Needed: 800,000 a year of a spring contact that joins one blade of an RJ45 plug to a circuit board. Four stand in each module, alternating with four whose tails sit further back. Sizes in mm: x back from the socket's face, z up.

- Neighbouring contacts at 1.02 pitch.
- Plug: enters along x below z 9.05 and stops at x 8.6. Only a narrow leg fits its slots. Its blade lifts the leg by 0.45 to 0.85 and needs 0.8 to 1.4 N.
- Housing: groove 0.52 wide, its roof falling 5° to the rear; the contact is pushed in from the front and must hold itself. A bar at x 8.85 to 9.8, top z 7.2, supports the free tip.
- Board: z 8.25 to 9.25, hole 0.65 at x 10.8, soldered.
- 750 plug cycles, 0 to 70 °C.

The blade lifts the leg by up to 0.85 mm, so the spring needs length. The strip runs forward from the board, turns back in a hairpin at x 3.6 and slopes down at 26° into the plug's path. The plug meets the slope and wipes along it.

The hairpin is 0.7 mm wide to spread the bending, which leaves 0.32 mm to its neighbour. It stays above the plug's body. Between x 4.3 and 5.2 the strip narrows to 0.42 mm for the plug's slots.

The material is phosphor bronze, 0.35 mm thick, with inside radii of 0.7 mm, two thicknesses. Gold over nickel serves the 750 cycles. A progressive die makes it.

Two barbs, 0.72 mm across, grip the 0.52 mm groove. The tail is narrowed to 0.3 mm and pointed, and passes 0.45 mm through the board for soldering. The contact force is still to be measured.

The model, in CadQuery:

```python
"""Contact."""

import cadquery as cq
from math import cos, radians, sin, tan

SIDES = (-1, 1)
PLAY = 0.1
BELLY = 11.5
NOSE_L = 15
NOSE_H = 14
BOARD_Z = BELLY - 2.25
CONTACT_W = 0.42
CONTACT_T = 0.35
CONTACT_R = 0.7
HAIRPIN_X, HAIRPIN_Z, HAIRPIN_W, TAPER_X = 3.6, 10.25, 0.7, (4.3, 5.2)
BACK_SLOPE, KNEE_L, KNEE_ANGLE, LEG_L = 5, 1.2, 26, 4.4
TAIL_X = (10.8, 12.1)
TAIL_Z = 7.8
TAIL_W = 0.3
TAIL_POINT = 0.1
BARB_X, BARB_W = (8.7, 9.5), 0.72


def strip(x, z, runs, t, width):
    """A bent strip, swept upwards from x and z along its middle line."""
    heading = 90
    middle = cq.Workplane("XZ").moveTo(x, z)
    for run in runs:
        if isinstance(run, tuple):
            angle, radius = run
            chord = 2 * (radius + t / 2) * sin(radians(abs(angle) / 2))
            way = radians(heading + angle / 2)
            middle = middle.tangentArcPoint((chord * cos(way), chord * sin(way)), relative=True)
            heading += angle
        else:
            middle = middle.polarLine(run, heading)
    return cq.Workplane("XY", origin=(x, 0, z)).rect(t, width).sweep(middle, transition="transformed")


def contact_runs(tail_x):
    """Tail, heel, back, hairpin, knee and leg."""
    back = tail_x - CONTACT_T / 2 - CONTACT_R - HAIRPIN_X
    return [HAIRPIN_Z - back * tan(radians(BACK_SLOPE)) - TAIL_Z, (90 - BACK_SLOPE, CONTACT_R), back / cos(radians(BACK_SLOPE)),
            (180 + BACK_SLOPE, CONTACT_R), KNEE_L, (-KNEE_ANGLE, CONTACT_R), LEG_L]


tail_x = TAIL_X[0]

bent = strip(tail_x, TAIL_Z, contact_runs(tail_x), CONTACT_T, HAIRPIN_W)
plan = [(0, HAIRPIN_W / 2), (TAPER_X[0], HAIRPIN_W / 2), (TAPER_X[1], CONTACT_W / 2), (NOSE_L, CONTACT_W / 2)]
outline = cq.Workplane("XY").polyline([(x, -y) for x, y in plan] + plan[::-1]).close().extrude(NOSE_H)

# Two barbs bite into the groove's walls; the tail is narrowed and pointed for its hole
wide, narrow = (x - HAIRPIN_X for x in BARB_X)
barbs = (
    cq.Workplane("XY", origin=(HAIRPIN_X, 0, HAIRPIN_Z))
    .transformed(rotate=(0, BACK_SLOPE, 0))
    .workplane(offset=CONTACT_R)
    .polyline([(narrow, -CONTACT_W / 2), (narrow, CONTACT_W / 2), (wide, BARB_W / 2), (wide, -BARB_W / 2)])
    .close()
    .extrude(CONTACT_T)
)
tail_sides = (
    cq.Workplane("XY", origin=(tail_x, 0, TAIL_Z))
    .pushPoints([(0, s * (CONTACT_W + TAIL_W / 2) / 2) for s in SIDES])
    .rect(2 * CONTACT_T, CONTACT_W - TAIL_W / 2)
    .extrude(BOARD_Z + PLAY - TAIL_Z)
)

contact = bent.intersect(outline).union(barbs).cut(tail_sides)
contact = contact.edges("|X").edges("<Z").chamfer(TAIL_POINT)

result = contact
```
